Six cables, the thickest 16 mm, rise through the hollow waist of a robot. They need a fixed tube that keeps them clear of the turning parts and the grease round them.

Heights count upward from the underside of the reducer's fixed centre, to which the tube is attached:
- that centre has a 64 mm bore, 17 mm deep with a 30° lead-in, and four M5 threads on a 92 mm circle;
- below it there is room 120 mm across and 23 mm high;
- above it, turning parts with a 64 mm bore surround the tube;
- a lip seal for a 60 mm shaft runs on the tube from 162 to 170 mm, turning ±180° at up to 180°/s;
- a plastic liner, 52.08 mm outside and 60 mm long, is pressed in from the top.

No grease may reach the cables. We build 300 a year.

The tube carries little load, but it has to be round, smooth under the seal and tight at its foot. I turn it from hollow C45 bar, which wastes less metal than solid bar. Turning alone does not make a lasting track for the seal: plain C45 has about 200 HB where a lip seal wants 45 HRC, and the tool leaves a fine helix that can carry grease past the lip. From 160 mm up, the outside is therefore induction-hardened about 1 mm deep to at least 45 HRC before the bore is finished, then plunge-ground to 60 mm h11 and Ra 0.2 to 0.8 µm. Turning leaves 0.3 mm on the diameter there for the grinding.

The bore is 52 mm, to suit the liner, and the outside 60 mm, to suit the seal. That leaves a 4 mm wall and 2 mm of air to the turning parts. The tube is 172 mm long, so the seal's track ends 2 mm below the top. The top edge has only a 1 mm chamfer at 45°, down to 58 mm, where a 60 mm lip seal wants a lead-in from about 56 mm at 15 to 30°. At 30° that lead-in would be 3.5 mm long and run into the seal's track. The tube is pushed up through the seal, so a thin tapered fitting sleeve covers this edge, which could otherwise cut the lip or fold it back. Its wall is at most 1 mm, to pass the turning parts, and it is drawn off at the top before the cables go in.

At the foot, a 10 mm long pilot of 63.92 mm centres the tube in the 64 mm bore. A groove 2.8 mm wide in the pilot holds an O-ring against the grease. The flange below is 108 mm across and 6 mm thick, with four 5.5 mm holes, and fits the 120 mm room. Its inner edge has a 3 mm radius, where the cables enter.

CAD program (build123d, mm):

```python
"""Cable sleeve."""

from math import atan2, cos, degrees, hypot, radians, sin, sqrt, tan
from typing import NamedTuple
from build123d import *

LEAD = 0.5  # lead-in chamfer
PLAY = 0.04  # off the spigot of a pilot
PITCH = {3: 0.5, 4: 0.7, 5: 0.8, 6: 1, 8: 1.25, 10: 1.5, 12: 1.75, 14: 1.5, 16: 2, 20: 2.5}
CLEAR = {3: 3.4, 4: 4.5, 5: 5.5, 6: 6.6, 8: 9, 10: 11, 12: 13.5, 16: 17.5, 20: 22}
SINK = {4: 8, 5: 10, 6: 11, 8: 15, 10: 18, 12: 20, 16: 26}
SLEEVE_SEAL = (60, 80, 8)
GROOVE_W = 2.8
GROOVE_DEPTH = 1.6
X, Y, Z = Vector(1, 0, 0), Vector(0, 1, 0), Vector(0, 0, 1)


class R(float):
    """A corner's radius in a section; a plain number there is a chamfer."""


def facing(way, x=0, y=0, z=0):
    """The plane through a point that looks along an axis."""
    return Plane((x, y, z), x_dir=Y if way.X else X, z_dir=way)


def polar(r, angle):
    return r * cos(radians(angle)), r * sin(radians(angle))


def ring(d, count, start=0):
    """count: a number of even places, or their angles."""
    return [polar(d / 2, start + angle) for angle in (count if isinstance(count, tuple) else [360 * k / count for k in range(count)])]


def sides(points):
    """A polygon with its corners broken: start, end and radius of each side; the radius is 0 on a line and negative on a clockwise arc."""
    breaks = []
    for before, (u, v, *size), after in zip([points[-1], *points], points, [*points[1:], points[0]]):
        back, on = (degrees(atan2(p[1] - v, p[0] - u)) for p in (before, after))
        turn = (on - back) % 360 - 180
        arc = bool(size) and isinstance(size[0], R)
        leg = size[0] * (tan(radians(abs(turn) / 2)) if arc else 1) if size else 0
        (a, b), (c, d) = polar(leg, back), polar(leg, on)
        breaks.append(((u + a, v + b), (u + c, v + d), (size[0] if turn > 0 else -size[0]) if arc else 0))
    path = [side for this, after in zip(breaks, [*breaks[1:], breaks[0]]) for side in (this, (this[1], after[0], 0))]
    return [(p, q, r) for p, q, r in path if hypot(q[0] - p[0], q[1] - p[1]) > 1e-6]


def sketch(path, plane=Plane.XY):
    edges = []
    for p, q, r in path:
        p, q = Vector(p), Vector(q)
        rise = abs(r) - sqrt(max(r * r - (q - p).length ** 2 / 4, 0)) if r else 0
        middle = (p + q) / 2 + (q - p).normalized().cross(Z) * (rise if r > 0 else -rise)
        edges.append(Edge.make_three_point_arc(p, middle, q) if r else Edge.make_line(p, q))
    return plane * Face(Wire(edges))


def turn(section, plane=Plane.XY, mode=Mode.ADD):
    """Revolves a half section of (radius, height) points about the plane's normal."""
    revolve(plane.location * sketch(sides(section), Plane.XZ), Axis(plane.origin, plane.z_dir), mode=mode)


def tube(bore, d, low, high, lead=LEAD):
    return [(bore / 2, low, lead), (d / 2, low, lead), (d / 2, high, lead), (bore / 2, high, lead)]


class Holes(NamedTuple):
    """A pattern of holes, drilled from the plane. kind: drill, tap, ream, or gauge, which is reamed to the drill's point; sink: a counterbore's diameter and depth."""

    at: Plane
    points: list
    d: float
    depth: float
    kind: str = "drill"
    sink: tuple = (0, 0)
    over: float = 0.5  # metal above the plane
    flare: float = 0  # a countersink's diameter
    point: float = 140  # the drill's

    @property
    def core(self):
        return {"drill": self.d, "tap": round(self.d - PITCH.get(self.d, 0) + 0.01, 1), "ream": self.d - 0.2, "gauge": self.d - 0.2}[self.kind]

    @property
    def drilled(self):
        return self.depth + {"drill": 0, "tap": 2.5 * PITCH.get(self.d, 0), "ream": 1, "gauge": 0}[self.kind]

    def places(self, height=0):
        return [self.at.location * Pos(x, y, height) for x, y in self.points]

    def threads(self):
        return [{"male": False, "d": self.d, "pitch": PITCH[self.d], "from": list(top.position), "to": list(end.position)} for top, end in zip(self.places(), self.places(-self.depth))]


def cleared(at, points, size, depth, sink=0, over=0.5):
    return Holes(at, points, CLEAR[size], depth + 0.5, "drill", (SINK[size], sink) if sink else (0, 0), over)


def drill(*patterns):
    for h in patterns:
        mouth = [(h.sink[0] / 2, h.over), (h.sink[0] / 2, -h.sink[1]), (h.d / 2, -h.sink[1])] if h.sink[0] else [(h.flare / 2 + h.over, h.over), (h.d / 2, (h.d - h.flare) / 2)] if h.flare else [(h.d / 2, h.over)]
        foot, point = {"drill": ([], h.point), "gauge": ([(h.core / 2, -h.depth)], 118)}.get(h.kind, ([(h.core / 2, -h.depth), (h.core / 2, -h.drilled)], h.point))
        section = [(0, h.over), *mouth, (h.d / 2, -h.depth), *foot, (0, -h.drilled - h.core / 2 / tan(radians(point / 2)))]
        hole = Solid.revolve(sketch(sides(section), Plane.XZ), 360, Axis.Z)
        add([place * hole for place in h.places()], mode=Mode.SUBTRACT)


def o_ring_groove(d, height):
    turn(tube(d - 2 * GROOVE_DEPTH, d + 2, height - GROOVE_W / 2, height + GROOVE_W / 2, 0), mode=Mode.SUBTRACT)


class Reducer(NamedTuple):
    """A cycloidal reducer with its own main bearings and output seal; windows in its back open it to the grease round it. The carrier's face lies on z = 0 and the body above it."""

    length: float
    body: float
    flange: float
    flange_z: tuple
    case_ring: tuple  # circle, count, first angle, screw
    carrier: float
    carrier_ring: tuple
    spigot: float  # negative: a recess
    bore: float
    input_d: float
    ratio: float
    kg: tuple  # case, carrier, input
    rating: str
    dowel: tuple  # across, long
    pins: tuple  # the dowel's place on the carrier: the pilot centres it, and a diamond pin clocks it
    well: float = 12  # depth of the carrier's bore
    ways: tuple = ()  # the places of the grease ways through the carrier

    @property
    def case_holes(self):
        return ring(*self.case_ring[:3])

    @property
    def carrier_holes(self):
        return ring(*self.carrier_ring[:3])

    def pin_holes(self, at):
        """In the piece that is screwed to the carrier."""
        return Holes(at, list(self.pins), self.dowel[0], self.dowel[1] / 2 + 1, "ream")


SPIGOT_L = 5
WAIST_INLET_ANGLE = 60
WAIST_REDUCER = Reducer(102, 290, 347, (62, 88), (320, 12, 15, 12), 250, (176, 9, 0, 16), 120, 64, 130, 34.86, (19.4, 28.2, 8.3), "hollow, 34.86 to 1, 1960 N m, tilting 8800 N m and 17600 N m at a stop", (10, 24), ((-88, 0),), ways=ring(216, (WAIST_INLET_ANGLE,)))
DECK = 228
SLEEVE_TOP = 394
SLEEVE_RING = ring(92, 4, 45)
SLEEVE_BORE, SLEEVE_FLANGE, SLEEVE_FLANGE_T, SLEEVE_GROOVE = 52, 108, 6, 6
SLEEVE_L = SLEEVE_TOP + 1 - DECK + SPIGOT_L
# From 160 up, the outside is induction-hardened to at least 45 HRC and plunge-ground to h11 for the lip seal
SLEEVE = [(SLEEVE_BORE / 2, -SLEEVE_FLANGE_T, R(3)), (SLEEVE_FLANGE / 2, -SLEEVE_FLANGE_T, LEAD), (SLEEVE_FLANGE / 2, 0, LEAD), (WAIST_REDUCER.bore / 2 - PLAY, 0), (WAIST_REDUCER.bore / 2 - PLAY, 10, LEAD), (SLEEVE_SEAL[0] / 2, 10), (SLEEVE_SEAL[0] / 2, SLEEVE_L, 1), (SLEEVE_BORE / 2, SLEEVE_L, 1)]
SLEEVE_HOLES = cleared(facing(-Z, z=-SLEEVE_FLANGE_T), SLEEVE_RING, 5, SLEEVE_FLANGE_T)


def at(way, x=0, y=0, z=0):
    return facing(way, x, y, z).location


with BuildPart() as sleeve:
    turn(SLEEVE)
    o_ring_groove(WAIST_REDUCER.bore, SLEEVE_GROOVE)
    drill(SLEEVE_HOLES)

result = sleeve.part
```
